The job is the magnet body of a spring-applied motor brake: its coil pulls a steel armature off a friction disc. Datum is the wall it stands on, z rearward.

The wall has a 12 mm centring bore, 2.5 mm deep. A 2 mm dowel stands out 1.6 mm at 15.75 mm radius, 210°. Three M2.5 screws pass at that radius, at 30°, 150° and 270°. A 5 mm shaft turns in the middle.

The coil sits on a bobbin 26.7 mm outside, 15.1 inside and 17.7 long. At its rear end a tab 6.8 mm wide reaches out to 17.5 mm at 90°, with solder tails 2.8 mm deep. Hot, it gives 274 ampere-turns. Six springs, 3 mm outside, must press the 36 mm armature with 12.2 N each at 11.6 mm length. The armature's edge has three notches 4.1 mm wide at the screws and one 8.4 mm wide over the tab, all reaching in to 13.5 mm radius. The armature's gap is 0.1 mm new and 0.2 worn, and the magnet must overcome all springs.

Room: 37 mm across, 21.5 mm behind the wall. 20,000 a year.

Six springs push with 73 N, and the magnet must beat them over 0.2 mm. The centre pole, 15 mm with a 6 mm bore, has 148 mm²; the outer ring, from 27 to 36 mm, has about 280 left after its holes, its chamfer and the armature's notches. With 274 ampere-turns that gives about 110 N before losses in the iron. The real margin has to be tested.

Sintered iron carries less flux, so the body is turned from 11SMnPb30 bar. The floor is 3 mm thick: at the pole's edge that makes 141 mm², about as much as the pole. Both poles are ground in one plane, since the gap is only 0.1 mm.

The springs stand in pockets 11.5 mm deep, which with the gap makes their 11.6 mm. Pockets and screw holes share the middle of the ring, so the walls on both sides are equal. A slot 7.2 mm wide and 4 mm deep takes the bobbin's tab and tails. An 11.97 mm pilot centres the body, and a blind hole takes the dowel.

The model, in FreeCAD:

```python
"""Brake body."""

import math
import FreeCAD as App
import Part
from FreeCAD import Vector

LEAD_IN = 0.3
M2, M2_5, M3 = 2, 2.5, 3
CLEAR = {M2: 2.2, M2_5: 2.7, M3: 3.4}
BRAKE_DOWEL_ANGLE = 210
BRAKE_D, BRAKE_L, BRAKE_BORE = 36, 21, 6
BRAKE_PILOT_D, BRAKE_PILOT_H, BRAKE_PILOT_PLAY = 12, 2, 0.03
BRAKE_DOWEL_HOLE, BRAKE_DOWEL_ROOM = 2.1, 2.2
POLE_D, POT_D, POT_DEPTH = 15, 27, 18
BRAKE_CIRCLE_R = 15.75
SPRING_ANGLES = range(0, 360, 60)
SLEEVE_ANGLES = range(30, 360, 120)
SPRING_POCKET_D, SPRING_POCKET = 3.2, 11.5
TAB_SLOT, TAB_SLOT_DEPTH = 7.2, 4


def tan(degrees):
    return math.tan(math.radians(degrees))


def polar(r, degrees):
    return r * math.cos(math.radians(degrees)), r * math.sin(math.radians(degrees))


SPRINGS, SLEEVES = ([polar(BRAKE_CIRCLE_R, a) for a in angles] for angles in (SPRING_ANGLES, SLEEVE_ANGLES))
BRAKE_DOWEL_AT = polar(BRAKE_CIRCLE_R, BRAKE_DOWEL_ANGLE)


def turned(*profile):
    """A profile of (radius, z), revolved about z."""
    points = [Vector(0, r, z) for r, z in profile]
    section = Part.Face(Part.makePolygon(points + points[:1]))
    return section.revolve(Vector(0, 0, 0), Vector(0, 0, 1), 360)


r, pilot, bore = BRAKE_D / 2, (BRAKE_PILOT_D - BRAKE_PILOT_PLAY) / 2, BRAKE_BORE / 2
body = turned((bore, -BRAKE_PILOT_H), (pilot - LEAD_IN, -BRAKE_PILOT_H), (pilot, LEAD_IN - BRAKE_PILOT_H), (pilot, 0), (r - LEAD_IN, 0), (r, LEAD_IN),
              (r, BRAKE_L - LEAD_IN), (r - LEAD_IN, BRAKE_L), (bore + LEAD_IN, BRAKE_L), (bore, BRAKE_L - LEAD_IN))

floor = Vector(0, 0, BRAKE_L - POT_DEPTH)
pot = Part.makeCylinder(POT_D / 2, POT_DEPTH, floor)
pole = Part.makeCylinder(POLE_D / 2, POT_DEPTH, floor)
body = body.cut(pot.cut(pole))

body = body.cut(Part.makeBox(TAB_SLOT, 10, TAB_SLOT_DEPTH,
                             Vector(-TAB_SLOT / 2, BRAKE_CIRCLE_R - 5, BRAKE_L - TAB_SLOT_DEPTH)))

for x, y in SPRINGS:
    body = body.cut(Part.makeCylinder(SPRING_POCKET_D / 2, SPRING_POCKET, Vector(x, y, BRAKE_L - SPRING_POCKET)))
for x, y in SLEEVES:
    body = body.cut(Part.makeCylinder(CLEAR[M2_5] / 2, BRAKE_L + 2, Vector(x, y, -1)))

r = BRAKE_DOWEL_HOLE / 2
dowel = turned((0, 0), (r, 0), (r, BRAKE_DOWEL_ROOM), (0, BRAKE_DOWEL_ROOM + r * tan(31)))
body = body.cut(dowel.translated(Vector(*BRAKE_DOWEL_AT, 0)))

result = body.removeSplitter()
Part.show(result)
```
